- Job: the upright of a display stand that holds a 30 kg humanoid by its pelvis, legs hanging on both sides.
- Below: a flat hub, 90 mm across and 8 mm thick, with two holes for M6 × 20 screws at x = ±11.
- Above: a saddle, 520 mm higher, held by two M6 × 20 screws at x = ±11 that pass through 3.5 mm of it.
- Room: the robot's feet hang 112 mm apart, with the post midway between them.
- Load: the robot's weight, and any push up to the point where the stand tips, which is at most 90 N m at the post's foot in any direction.
- The whole stand should weigh only a few kilograms, since one person moves it.
- It is in full view, in dry halls. 300 are needed a year.

A plain bar reaches from hub to saddle and takes threads in both ends, so nothing has to be welded. It is milled from 6061-T6, 42 × 28 mm and 520 mm long, and anodised. The sides are drawn in to 37 mm over part of the upper half.

A solid bar would weigh about 1.65 kg. A through slot 30 mm wide and 172 mm long saves nearly 0.4 kg and leaves two legs of 6 × 28 mm. They are the weakest place. Pushed fore and aft, they have a section modulus of 12 × 28² / 6 = 1,570 mm³, so 90 N m gives 57 MPa. The slot starts 56 mm above the foot, well clear of the lower threads.

The M6 threads are 14 mm deep below and 18 above, because the saddle's screws pass through less metal and reach further in.

The model, in CadQuery:

```python
"""Stand post. A flat bar with a waist above and a long slot below."""

import math
import cadquery as cq

HIP_HEIGHT = 690  # hip pitch axis above the floor, on the stand; SADDLE_Z counts from here
PITCH = {2: 0.4, 2.5: 0.45, 3: 0.5, 4: 0.7, 5: 0.8, 6: 1, 8: 1.25}  # ISO 261
CASTOR_H = 68
LEG_H = 28
HUB_T = 8
POST = (42, 28)
POST_SCREWS = [(x, 0) for x in (-11, 11)]
SADDLE_Z = -66
POST_Z = CASTOR_H + LEG_H + HUB_T
POST_L = HIP_HEIGHT + SADDLE_Z - POST_Z


def tapped(places, m, mouth, depth):
    """Blind threads; the core hole goes three pitches deeper. The sign of depth is the way in."""
    core = depth + math.copysign(3 * PITCH[m], depth)
    plane = cq.Workplane("XY", origin=(0, 0, mouth))
    threads = plane.pushPoints(places).circle(m / 2).extrude(depth)
    cores = plane.pushPoints(places).circle((m - PITCH[m]) / 2).extrude(core)
    return threads.union(cores)


half, deep = POST[0] / 2, POST[1] / 2
edge = [(half, 0), (half, 286), (half - 2.5, 296), (half - 2.5, 440), (half, 450), (half, POST_L)]

post = (
    cq.Workplane("XZ")
    .polyline(edge + [(-x, z) for x, z in edge[::-1]])
    .close()
    .extrude(deep, both=True)
    .edges("|Y")
    .edges(cq.selectors.BoxSelector((-half - 1, -1, 280), (half + 1, 1, 456)))
    .fillet(20)
)

slot = (
    cq.Workplane("XZ")
    .center(0, (56 + 228) / 2)
    .rect(30, 228 - 56)
    .extrude(deep + 1, both=True)
    .edges("|Y")
    .fillet(13)
)

result = (
    post.cut(slot)
    .cut(tapped(POST_SCREWS, 6, 0, 14))
    .cut(tapped(POST_SCREWS, 6, POST_L, -18))
)
```
